- Job: the rear face of a bench analyser's steel cabinet, round a large service opening.
- Datum: centre of that opening; x to the right as seen from the front, z up; mm.
- Cabinet outline: x −377.5 to 412.5, z ±450. Side sheets, base and roof end 20 ahead of the rear face and meet this part there.
- Service opening: at least 590 × 800.
- A 4.5 kg removable cover takes eight M4 screws at x ±311.5, z ±130 and ±390.
- Mains inlet, body 27.1 × 47.1, at (367.5, −170). Pump socket, body 32.1 × 24.6, at (367.5, −30). Each has two M3 screws, 40 apart in x.
- Three M12 bulkhead ports at x −342.5, z 95, 160 and 225.
- Indoor laboratory with oil vapour; plugs and hoses are pulled by hand.
- 60 a year.

The part is a wide frame with little metal round a big hole, so it needs stiff edges more than thick sheet. I cut it by laser from 1.5 mm DC01 and fold a 20 mm flange forward on all four sides. The flanges stiffen the frame and reach the neighbouring sheets for welding. Their corners overlap, so they can be welded shut before the powder coat.

The opening is 605 × 820 with 5 mm corners. That leaves 9 mm from its edge to the centres of the cover screws, and 40 mm of sheet above and below.

A 1.5 mm sheet holds only about two turns of an M4 thread. The cover's screw holes are therefore 5.4 mm for M4 clinch nuts, and the inlet's 4.2 mm for M3. The cut-outs for inlet and socket are 0.4 mm larger than the bodies, and the ports get 12.4 mm holes. All of it is cut in one flat blank before folding.

The socket's two holes are 3.4 mm, for loose M3 nuts with lock washers behind the sheet. Clinch nuts would sit too near its cut-out: 20 − 32.5 / 2 = 3.75 mm from centre to edge, where such a nut needs about 4.8 mm, so the edge would bulge and the nut could turn. The inlet's clinch nuts have 6.25 mm.

The model, in FreeCAD:

```python
"""Rear frame. The centre of the service opening lies at x = 92.5, z = 480; y runs toward the rear, with the rear face at y = 530."""

import FreeCAD as App
import Part
from FreeCAD import Vector

X, Y, Z = Vector(1, 0, 0), Vector(0, 1, 0), Vector(0, 0, 1)
SIDES = (-1, 1)
CLEAR = {3: 3.4, 4: 4.5, 5: 5.5, 6: 6.6, 10: 11}
CLINCH = {3: (4.2, 6.3, 1.5), 4: (5.4, 7.9, 2), 5: (6.4, 8.7, 2), 6: (8.7, 11, 4)}  # hole, body, height
T = 1.5
LEFT, RIGHT = -285, 505
DEPTH, BOTTOM, TOP = 530, 30, 930
RETURN = 20  # return flanges of front, rear, roof and base
REAR_OPENING = (-210, 395, 70, 890)
REAR_SCREWS = [(x, z) for x in (REAR_OPENING[0] - 9, REAR_OPENING[1] + 9) for z in (90, 350, 610, 870)]
INLET_AT = (460, 310)
INLET_CUT = (27.5, 47.5)
INLET_SCREWS = 40
OUTLET_AT, OUTLET_CUT = (460, 450), (32.5, 25)  # IEC 60320 sheet F, switched, for the vacuum pump that stands outside
BULKHEAD_D = 12
PUMP_PORT_AT, GAS_PORTS = (-250, 640), [(-250, 575), (-250, 705)]  # nitrogen in, at 0.05 bar; relief out
INLET_BOLTS, OUTLET_BOLTS = ([(x + s * INLET_SCREWS / 2, z) for s in SIDES] for x, z in (INLET_AT, OUTLET_AT))  # the outlet's take loose nuts: its cut-out is too near for clinch nuts


def block(one, other):
    """A box between two opposite corners."""
    size = [abs(b - a) for a, b in zip(one, other)]
    return Part.makeBox(*size, Vector(*map(min, one, other)))


def bend(centre, out, along, t):
    """Quarter bend from the rear face round to the side out, with inner radius t."""
    middle = (out + Y).normalize()
    outer = Part.Arc(centre + out * (2 * t), centre + middle * (2 * t), centre + Y * (2 * t))
    inner = Part.Arc(centre + Y * t, centre + middle * t, centre + out * t)
    edges = [
        outer.toShape(),
        Part.LineSegment(centre + Y * (2 * t), centre + Y * t).toShape(),
        inner.toShape(),
        Part.LineSegment(centre + out * t, centre + out * (2 * t)).toShape(),
    ]
    return Part.Face(Part.Wire(edges)).extrude(along)


def tray(low, high, t):
    """Sheet that fills the rear side of a box and is folded forward along all four sides; closed corners overlap for welding."""
    (x0, y0, z0), (x1, y1, z1) = low, high
    r = 2 * t
    flat = block((x0 + r, y1 - t, z0 + r), (x1 - r, y1, z1 - r))
    walls = []
    for s, x in zip(SIDES, (x0, x1)):
        walls.append(block((x, y0, z0 + t + 0.2), (x - s * t, y1 - r, z1 - t - 0.2)))
        walls.append(bend(Vector(x - s * r, y1 - r, z0 + r), X * s, Z * (z1 - z0 - 2 * r), t))
    for s, z in zip(SIDES, (z0, z1)):
        walls.append(block((x0, y0, z), (x1, y1 - r, z - s * t)))
        walls.append(bend(Vector(x0 + r, y1 - r, z - s * r), Z * s, X * (x1 - x0 - 2 * r), t))
    return flat.multiFuse(walls).removeSplitter()


def rounded_cut(at, size, radius):
    """Cutter for a rectangular opening with rounded corners in the rear sheet."""
    (x, z), (width, height) = at, size
    box = Part.makeBox(width, T, height, Vector(x - width / 2, DEPTH - T, z - height / 2))
    return box.makeFillet(radius, [e for e in box.Edges if e.BoundBox.YLength > T / 2])


left, right, low, high = REAR_OPENING
frame = tray((LEFT, DEPTH - RETURN, BOTTOM), (RIGHT, DEPTH, TOP), T)
cuts = [
    rounded_cut(((left + right) / 2, (low + high) / 2), (right - left, high - low), 5),
    rounded_cut(INLET_AT, INLET_CUT, 2),
    rounded_cut(OUTLET_AT, OUTLET_CUT, 2),
]
for spots, d in ((REAR_SCREWS, CLINCH[4][0]), (INLET_BOLTS, CLINCH[3][0]), (OUTLET_BOLTS, CLEAR[3]), ([PUMP_PORT_AT, *GAS_PORTS], BULKHEAD_D + 0.4)):
    for x, z in spots:
        cuts.append(Part.makeCylinder(d / 2, T, Vector(x, DEPTH - T, z), Y))
frame = frame.cut(cuts)

result = frame
Part.show(result)
```
